- 9,000 a year, for the folding arms of a spray drone.
- Job: screwed home by hand, it locks two half shells into one stiff arm. Undone, it slides out along the tube, and must neither fall off nor shake loose.
- Datum: hinge station on the arm axis, x outward.
- Half shells: 42.8 mm diameter, with a flange ending at x = 8.5. Right-hand 60 degree ridges, pitch 5, 1.5 high, 3.2 wide at the base, three turns from x = 14.
- Their common cone: radius 21.4 at x = 48.5, narrowing by 0.132 per mm to x = 58. Moulding scatter 0.4 mm on diameter, plus wear.
- Neck 36.6 mm to x = 73, then 30 mm tube.
- Room: 29 mm radius.
- Load: 116 N across the arm at x = 371.
- Wet hands, dust, crop spray.

A thread alone would leave play, so the thread only pulls and the cone does the locking. Screwed home, the mouth stops 4 mm short of the flange and the cuff 4 mm short of the neck. That travel takes up 2 x 4 x 0.132 = 1.05 mm on diameter, against 0.4 mm of scatter, and leaves the rest for wear.

The sleeve is moulded in PA6-GF30. Its thread is cut afterwards, because the mould has no unscrewing core, and runs out into a 6 mm relief groove. Chamfers blunt both thread ends. At the relief a good 2 mm of wall remains under the flutes. Carrying the whole moment there, 116 x 341 = 40 N m, it would see about 10 MPa.

Twenty-four shallow flutes give wet fingers a hold. The cuff has a groove of 33.4 mm for a 29.5 x 2 O-ring, which is squeezed onto the tube and drags wherever the sleeve stands.

CAD program (build123d, mm):

```python
"""Lock sleeve. Its thread is cut in the moulded bore, since the mould has no unscrewing core."""

import math
from functools import cache
from build123d import *

FLANGE_X = 5.5
FLANGE_T = 3
TAKE_UP = 4  # how far the sleeve can follow a small or worn cone, at its mouth and in its cuff
SHELL_D = 42.8
LOCK_PITCH, LOCK_TURNS, LOCK_X, LOCK_DEPTH, LOCK_BASE, LOCK_PLAY = 5, 3, 14, 1.5, 3.2, 0.2  # 60 degree stub thread
NECK_END = 73
CONE = ((48.5, 21.4), (69, 18.7))  # x and radius of the lock cone's two ends
SLEEVE_X, SLEEVE_END, SLEEVE_D, SLEEVE_TAPER_X, SLEEVE_END_D = FLANGE_X + FLANGE_T + TAKE_UP, 80, 52, 49, 45
CUFF_X, CUFF_END, CUFF_D, CUFF_BORE = NECK_END + TAKE_UP, 83.5, 38, 30.6  # the sleeve's small end, round the tube
RING_X = 80.3
RING_GROOVE_W = 2.65
RING_GROOVE_D = 33.4
RELIEF_X, RELIEF_W = 30, 6  # the thread cutter runs out into this groove in the sleeve
LOCK_RAMP = 1.2  # the length of the chamfers that blunt both ends of the sleeve's thread
FLUTES, FLUTE_D, FLUTE_DEPTH, FLUTE_X = 24, 4, 0.7, 16
UP = (Align.CENTER, Align.CENTER, Align.MIN)


def tan(degrees):
    return math.tan(math.radians(degrees))


def outline(corners, plane=Plane.XY):
    """A polygon on a plane, whichever way round its corners run."""
    turn = sum(a[0] * b[1] - a[1] * b[0] for a, b in zip(corners, corners[1:] + corners[:1]))
    with BuildSketch(plane) as sketch:
        Polygon(*(corners if turn > 0 else corners[::-1]), align=None)
    return sketch.sketch


def turned(profile, axis=Axis.Z, arc=360, start=45):
    """A solid of revolution from (along the axis, radius) corners."""
    with BuildPart() as solid:
        if axis == Axis.Z:
            revolve(outline([(r, z) for z, r in profile], Plane.XZ), axis, arc)
        else:
            revolve(outline(profile, Plane.XY.rotated((start, 0, 0))), axis, arc)
    return solid.part


def thread_ridge(radius, depth, base, pitch, turn=1.0, flank=30, draft=0):
    """Part of a turn of a right-hand stub thread about z, rising from +x at z = 0. A negative depth points inward."""
    sunk = math.copysign(0.3, depth)
    foot, crest = base / 2 + 0.3 * tan(flank), base / 2 - abs(depth) * tan(flank)
    with BuildPart() as ridge:
        with BuildLine() as path:
            Helix(pitch, pitch * turn, radius)
        section = outline([(radius - sunk, -foot), (radius + depth + draft, -crest), (radius + depth, crest), (radius - sunk, foot)], Plane.XZ)
        sweep(section, path.line, is_frenet=True)
    return ridge.part


def round_the_arm(xs, angles, radius):
    """Places on a cylinder about x, with z outward; angle 0 is on top."""
    return [Rot(a, 0, 0) * Pos(x, 0, radius) for x in xs for a in angles]


ALONG_ARM = Plane(origin=(0, 0, 0), x_dir=(0, 0, -1), z_dir=(1, 0, 0)).location  # a thread about z laid along x, starting underneath
SLEEVE_BORE = SHELL_D + 2 * LOCK_PLAY
GROOVE_DEPTH, GROOVE_BASE = LOCK_DEPTH, LOCK_BASE + 0.1
RELIEF_D = SLEEVE_BORE + 2 * GROOVE_DEPTH + 0.2
GROOVE_X = LOCK_X + (GROOVE_BASE - LOCK_BASE) / 2 + LOCK_PLAY * tan(30) - 0.02  # screwed home, the flanks bear and the cone wedges both halves together


def sleeve_bore(mouth, far):
    """The sleeve's inside, with the diameters at the two ends of its plain part."""
    cuff = CUFF_BORE / 2
    far_x = CONE[0][0] + (CONE[0][1] - far / 2) * (CONE[1][0] - CONE[0][0]) / (CONE[0][1] - CONE[1][1])
    return turned([(SLEEVE_X - 1, 0), (SLEEVE_X - 1, mouth / 2), (far_x, far / 2), CONE[1], (CUFF_X, CONE[1][1] - 0.1), (CUFF_X, cuff + 1), (CUFF_X + 0.8, cuff + 0.1), (CUFF_END + 1, cuff), (CUFF_END + 1, 0)], Axis.X)


@cache
def sleeve_outside():
    r, end = SLEEVE_D / 2, SLEEVE_END_D / 2
    with BuildPart() as sleeve:
        add(turned([(SLEEVE_X, 0), (SLEEVE_X, r + 0.3), (SLEEVE_TAPER_X, r - 0.1), (SLEEVE_END - 9, end + 0.6), (SLEEVE_END - 1.5, end + 0.4), (SLEEVE_END, end - 1), (SLEEVE_END, CUFF_D / 2), (CUFF_END - 0.6, CUFF_D / 2 - 0.1), (CUFF_END, CUFF_D / 2 - 0.7), (CUFF_END, 0)], Axis.X))
        with Locations(*round_the_arm([FLUTE_X], [k * 360 / FLUTES for k in range(FLUTES)], r + 0.3 - FLUTE_DEPTH + FLUTE_D / 2)):
            Cylinder(FLUTE_D / 2, SLEEVE_END, rotation=(0, 90.6, 0), align=UP, mode=Mode.SUBTRACT)
    return sleeve.part


bore, relief = SLEEVE_BORE / 2, RELIEF_D / 2
groove = thread_ridge(bore, GROOVE_DEPTH, GROOVE_BASE, LOCK_PITCH)
with BuildPart() as sleeve:
    add(sleeve_outside())
    add(sleeve_bore(SLEEVE_BORE, SLEEVE_BORE), mode=Mode.SUBTRACT)
    for k in range(-1, LOCK_TURNS):
        add(ALONG_ARM * Pos(0, 0, GROOVE_X + k * LOCK_PITCH) * groove, mode=Mode.SUBTRACT)
    add(ALONG_ARM * Pos(0, 0, GROOVE_X + LOCK_TURNS * LOCK_PITCH) * thread_ridge(bore, GROOVE_DEPTH, GROOVE_BASE, LOCK_PITCH, 0.6), mode=Mode.SUBTRACT)
    add(turned([(SLEEVE_X, 0), (SLEEVE_X, relief), (SLEEVE_X + 2 * LOCK_RAMP, 2 * bore - relief), (SLEEVE_X + 2 * LOCK_RAMP, 0)], Axis.X), mode=Mode.SUBTRACT)
    add(turned([(RELIEF_X - 2 * LOCK_RAMP, 0), (RELIEF_X - 2 * LOCK_RAMP, 2 * bore - relief), (RELIEF_X, relief), (RELIEF_X + RELIEF_W, relief), (RELIEF_X + RELIEF_W, 0)], Axis.X), mode=Mode.SUBTRACT)
    with Locations((RING_X, 0, 0)):
        Cylinder(RING_GROOVE_D / 2, RING_GROOVE_W, rotation=(0, 90, 0), mode=Mode.SUBTRACT)

result = sleeve.part
```
